Both legs of a toy robot swing on this one shaft, 14 degrees each way, once or twice a second. Distances are from the robot's mid-plane and hold on both sides. The plastic pelvis comes in two halves that close over the shaft; each can grip it from 12.8 to 15.6 mm and has a clear hole further out. Each thigh has a bore from 17.9 to 43.4 mm and must be kept from sliding off, with a little end play. All these bores will be cut to suit the shaft. A cover leaves room out to 47 mm. The worst load is 60 N sideways on one foot, 159 mm below the shaft, which puts 9.5 N m into it where it leaves the pelvis. Indoor use, 150,000 a year.

Bending sets the diameter. At 9.5 N m a 4 mm shaft would see 1,520 MPa, and a 5 mm one sees 780. So I take 5 mm in boron steel 23MnB4, hardened and tempered to a yield of about 940 MPa, and zinc plated.

The middle is 6 mm thick over 31.1 mm. It presses into the pelvis seats by 0.05 mm and is trapped between their shoulders, so the shaft can't wander, and its running ends never pass through a tight seat. Each end carries a thigh and has a groove 4 mm across and 0.75 mm wide for a standard E-clip. The groove starts at 43.6 mm, which leaves 0.2 mm between thigh and clip. It lies outside the bearing, so the bending doesn't reach its thin section.

The shaft is 92 mm long with 0.7 mm lead-ins. At this volume it's extruded on a header and the grooves are rolled, with no turning.

The part in build123d (millimetres):

```python
"""Hip shaft."""

from functools import cache
from build123d import *

THIGH_X = 36
SHAFT = 5
SHAFT_STEP = 1
SHAFT_SHOULDER = 15.6
HIP_SHAFT_LONG = 92
HIP_SEAT = 7.4
HIP_FLOAT = 0.2
CLIP_GROOVE = 4
CLIP_THICK = 0.7
CLIP_PLAY = 0.05
SHAFT_POINT = 0.7


def stepped_shaft(d, long):
    """The outline of a shaft whose thick middle is shut in between the halves of the pelvis, so that its running ends pass through no seat."""
    r, thick, shoulder = d / 2, (d + SHAFT_STEP) / 2, SHAFT_SHOULDER - 0.05
    end = [(thick, shoulder - 0.2), (thick - 0.15, shoulder), (r, shoulder + 0.1), (r, long / 2 - SHAFT_POINT), (r - SHAFT_POINT, long / 2)]
    return [(x, -z) for x, z in end[::-1]] + end


def turned_pin(profile):
    with BuildPart() as pin:
        with BuildSketch(Plane.XZ):
            Polygon((0, profile[0][1]), *profile, (0, profile[-1][1]), align=None)
        revolve(axis=Axis.Z)
    return pin.part


HIP_END = THIGH_X + HIP_SEAT + HIP_FLOAT  # from the middle to each clip


@cache
def make_hip_shaft():
    """It carries both thighs, each behind an E-clip.."""
    with BuildPart() as shaft:
        add(turned_pin(stepped_shaft(SHAFT, HIP_SHAFT_LONG)))
        with BuildSketch(Plane.XY.offset(HIP_END), Plane.XY.offset(-HIP_END - CLIP_THICK - CLIP_PLAY)):
            Circle(SHAFT)
            Circle(CLIP_GROOVE / 2, mode=Mode.SUBTRACT)
        extrude(amount=CLIP_THICK + CLIP_PLAY, mode=Mode.SUBTRACT)
    return shaft.part


result = make_hip_shaft()
```
